A padded cuff holds the patient's calf to the shank of a walking robot, and this part reaches from the shank's flat inner face round behind the calf to carry it. With the middle between two M5 threads in that face as datum, the threads lie 25.5 mm ahead and behind; the cuff's back rests 72 mm behind the datum and 69 mm in toward the patient, held there by two M4 screws, 26 mm apart one above the other, and should be adjustable by 5 mm forward and back. The knee's peak of 110 N m acts 165 mm above and puts 667 N on the cuff, forward or back; an extra strap should find a place to be threaded, and the 60 robots a year need one for each leg.

The cuff's force acts 66 mm from the middle of the shank-side leg, so that leg bends with 667 N × 66 mm = 44 N m. At the rear screw slot, 5 mm plate with 52 mm of height left carries 44,000 / (52 × 5² / 6) = 200 MPa. In 3 mm it would be 560, above the yield of 7075-T6, which is near 500.

One laser-cut strip, bent once by 90 degrees, does the job. The inside radius is 25 mm, five times the thickness, because this alloy cracks in tight bends. For 5 mm plate bent cold in the T6 state, handbooks ask for six to eight times, 30 to 40 mm, and a bend of 40 would begin 32 mm behind the datum, inside the rear screw slot, which ends at 33. So the strip is cut and bent from annealed plate, for which they ask two and a half times at most, 12.5 mm, and is hardened to T6 afterwards. The quench may warp it, so the angle is trued straight after, before the strip is aged, and the M4 holes are tapped last. A trial strip made in this way is checked for cracks and warp before the rest are bent. The strip is 58 mm high and narrows to 22 at its front end.

Two slots, 15.5 mm long, give the 5 mm of setting each way. Tapped M4 holes take the cuff. Two more slots take an extra strap; the one near the bend is only 27 mm long and leaves 31 mm of section beside it. Top and bottom are alike, so one piece serves both legs.

The part in CadQuery (millimetres):

```python
"""Shin bracket. X backward, Y up, Z outward from the patient; the datum between the two M5 threads lies at (0, 0, 150)."""

import cadquery as cq

CLEAR = {3: 3.4, 4: 4.5, 5: 5.5, 6: 6.6}
SHANK_Z = 150
STRIP_PITCH = 26
WEB_W = 46
BRACKET_H = 58
BRACKET_BACK = 72
BRACKET_END = 23
BRACKET_PLAY = 5
BRACKETS = {"Shin": (SHANK_Z, 5, 25, (31, 105))}  # seat, thickness, inside radius, and the two slots, which keep clear of the bend
STRAP_SLOT = 6
ROOT_SLOT = 27
SHIN_BRACKET_FIX = [(-25.5, 0), (25.5, 0)]
CUFF_FIX = [(s * STRIP_PITCH / 2, 0) for s in (-1, 1)]
CUFFS = {"Shin": ((-58, BRACKET_BACK), (20, 142), 84, 51)}  # X, Z, height, outer radius


def bracket(name, spots, m, nose):
    """Curves behind the limb; slots set the cuff's depth, and two more take a second strap. The one at the root is short and round-ended."""
    half, front = BRACKET_H / 2, -38
    face, thick, radius, slots = BRACKETS[name]
    bend_x, bend_z = BRACKET_BACK - radius, face - thick - radius

    # the bent strip, in plan: backward and outward
    strip = (
        cq.Workplane("XZ")
        .moveTo(front, face)
        .lineTo(bend_x, face)
        .tangentArcPoint((BRACKET_BACK + thick, bend_z), relative=False)
        .lineTo(BRACKET_BACK + thick, BRACKET_END)
        .lineTo(BRACKET_BACK, BRACKET_END)
        .lineTo(BRACKET_BACK, bend_z)
        .tangentArcPoint((bend_x, face - thick), relative=False)
        .lineTo(front, face - thick)
        .close()
        .extrude(half, both=True)
        .edges("|X and <Z")
        .fillet(5)
    )

    # the outline that narrows to the nose
    outline = (
        cq.Workplane("XY")
        .polyline([(front, -nose), (20, -half), (90, -half), (90, half), (20, half), (front, nose)])
        .close()
        .extrude(160)
        .edges(cq.selectors.BoxSelector((19, -half - 1, 70), (21, half + 1, 90)))
        .fillet(40)
        .edges("|Z and <X")
        .fillet(9)
    )
    part = strip.intersect(outline)

    part = part.cut(
        cq.Workplane("XY", origin=(0, 0, 130))
        .pushPoints(spots)
        .slot2D(2 * BRACKET_PLAY + CLEAR[m], CLEAR[m])
        .extrude(30)
    )
    for z, tall in zip(slots, (WEB_W, ROOT_SLOT)):
        part = part.cut(cq.Workplane("YZ", origin=(60, 0, z)).slot2D(tall, STRAP_SLOT).extrude(30))

    inner, outer = CUFFS[name][1]
    return part.cut(
        cq.Workplane("YZ", origin=(60, 0, (inner + outer) / 2))
        .pushPoints(CUFF_FIX)
        .circle(4 / 2)
        .extrude(30)
    )


def make_shin_bracket():
    """Bent from annealed 7075 and then hardened to T6; the radius is too tight for a cold bend in T6."""
    return bracket("Shin", SHIN_BRACKET_FIX, 5, 11)


result = make_shin_bracket()
```
